A pouch cell slides endways into the battery bay of a small toy and mustn't rattle there or chafe on hard plastic.

The cell is 22.5 mm long, 20 mm wide and 7 mm thick. Its long edges are rounded with a 2.1 mm radius, its closed end with 0.8 mm. Measured from that closed end, two fixed bars cross above it, centred at 5.6 mm and 17 mm, each 1.8 mm wide and ramped on the side from which the cell comes. They stand 0.7 mm above the cell's top. A switch, between 0.6 and 4.2 mm from the same end, hangs 1.4 mm above the cell.

Fill the gap under the bars with something that travels in with the cell. The pouch grows by a few tenths of a millimetre with age and must not be pinched. The toy falls from 1 m now and then. 200,000 a year.

The gap is 0.7 mm and has to stay filled while the cell grows, so the filler must be springy. I use self-adhesive foam, 1 mm thick, blanked on a steel-rule die. The bars squeeze it by 30%, enough to stop rattle, and it can give further as the pouch swells. It can't give the whole 0.7 mm, so a badly swollen cell will still be pinched.

At its free height of 1 mm it passes under the switch with 0.4 mm to spare.

The pad is 17 mm long and 15 mm wide. The cell's flat top is 15.8 mm wide between its rounded edges, so the adhesive lies wholly on the flat. Stuck 1 mm from the closed end, the pad reaches to 18 mm and lies under both bars, the further of which ends at 17.9 mm. Corners of 1.5 mm radius are less likely to lift when the cell is pushed in under the ramps.

CAD program (CadQuery, mm):

```python
"""Foam pad. The origin is the middle of its adhesive face, 9.5 mm from the cell's closed end; x runs along the cell and z up from its top."""

import cadquery as cq

PAD = (17, 15, 1)  # length, width, free thickness; the bars squeeze it to 0.7, and it gives somewhat further as the cell swells
PAD_CORNER_R = 1.5

pad = (
    cq.Workplane("XY")
    .rect(PAD[0], PAD[1])
    .extrude(PAD[2])
    .edges("|Z")
    .fillet(PAD_CORNER_R)
)

result = pad
```
